Twelve of these make up the winding of a servo motor, four in series for each phase. Sizes in mm.
- Tooth: 8 wide, 80 long, with a 0.2 liner on each side. Wire may lie from 28 to 40 from the motor's axis.
- The next coil's half of the slot begins 15° from the tooth's middle, seen from the axis. The liner also covers the slot's floor and folds over the coil: it takes 0.23 inside that line, and 0.46 at the wide end, from 37 outward, where its flaps lap.
- Rounded insulators carry the wire past both ends of the tooth; the first layer's bends begin 3 beyond the iron.
- 28 turns; 8.2 A continuously, 27 A at peak.
- Both wire ends are soldered into a board 2 thick, whose near face lies 15 behind the tooth.
- Winding temperature about 135 °C.
- 120,000 a year.

The slot is a wedge, narrow at the bore and wide at the yoke, so the layers can't all be equally long. I lay 9, 7, 8 and 4 turns. The last four lie only at the wide end, where the coil is 8.8 mm from the tooth's middle and still inside its 15° line. No turn comes nearer to that line than 0.3 mm, or than 0.7 mm where the flaps lap, so the folded liner has its room.

Each layer nests in the grooves of the one below, which takes 1.13 mm a layer where wires stacked squarely would take 1.3 mm. That makes room for enamelled copper of 1.2 mm: 8.2 A through 1.13 mm2 is 7.3 A/mm2. Two turns of the third layer lie beyond the second layer's grooves: the outer one rests against the slot's floor, and the inner one may slide down beside the second layer, where it has room.

The wire runs straight along the tooth and turns over its ends in quarter circles. All crossings from turn to turn lie at the rear end, where the layers stand apart to let the wire climb. Start and finish also leave at the rear and stand 1 mm through the board for soldering.

The model, in CadQuery:

```python
"""Coil. X runs from the motor's axis out through the tooth's middle, Z from the tooth's front end to the rear."""

import math
import cadquery as cq

SHEET = 0.35
SHEETS = 229
STACK = SHEETS * SHEET
TOOTH_W = 8
LINER_T = 0.2
LINER_CUFF = 3  # creepage to the stack's ends
SADDLE_R = 1.25
POST_H = 15
WIRE = 1.24  # drawn thinner than its 1.29 over grade 2 enamel, so that touching turns stay apart in the model
WIRE_PITCH = 1.3
FIRST_TURN = 28.75
LAYERS = [(0, 1, 9), (7.5, -1, 7), (1, 1, 8), (7.5, -1, 4)]  # first place in pitches, way, turns
LAYER_LIFT = 1.5  # the wire crosses over at the rear end, where each layer stands clear of the last
CLIMB_LIFT = 1.3
WIRE_TIP = 1
LINK_BOARD_T = 2


def coil_turns():
    """Each turn's distance from the motor's axis, its distance from the tooth's middle, and its layer."""
    nest = WIRE_PITCH * math.sqrt(3) / 2
    return [(FIRST_TURN + WIRE_PITCH * (first + way * k), TOOTH_W / 2 + LINER_T + WIRE / 2 + layer * nest, layer) for layer, (first, way, turns) in enumerate(LAYERS) for k in range(turns)]


def coil_legs():
    """The straight runs of the wire, in the order of winding; quarter circles join them."""
    turns, tip, flat = coil_turns(), STACK + POST_H + LINK_BOARD_T + WIRE_TIP, TOOTH_W / 2 - SADDLE_R
    rear = [STACK + LINER_CUFF + LAYER_LIFT * a[2] + CLIMB_LIFT * (a[2] != b[2]) for a, b in zip(turns, turns[1:])]
    sides = []
    for (u, v, _), start, end in zip(turns, [tip] + rear, rear + [tip]):
        sides += [(cq.Vector(u, -v, start), cq.Vector(u, -v, -LINER_CUFF)), (cq.Vector(u, v, -LINER_CUFF), cq.Vector(u, v, end))]
    legs = sides[:1]
    for (a, b), (c, e) in zip(sides, sides[1:]):
        radius, on, across = abs(b.y) - flat, (b - a).normalized(), (c - b).normalized()
        legs += [(b + (on + across) * radius, c + (on - across) * radius), (c, e)]
    return legs


legs = coil_legs()
path = [cq.Edge.makeLine(*legs[0])]
for (a, b), (c, d) in zip(legs, legs[1:]):
    path += [cq.Edge.makeTangentArc(b, b - a, c), cq.Edge.makeLine(c, d)]

result = (
    cq.Workplane(cq.Plane(origin=legs[0][0], xDir=(1, 0, 0), normal=(0, 0, -1)))
    .circle(WIRE / 2)
    .sweep(cq.Wire.assembleEdges(path), transition="transformed", clean=False)
)
```
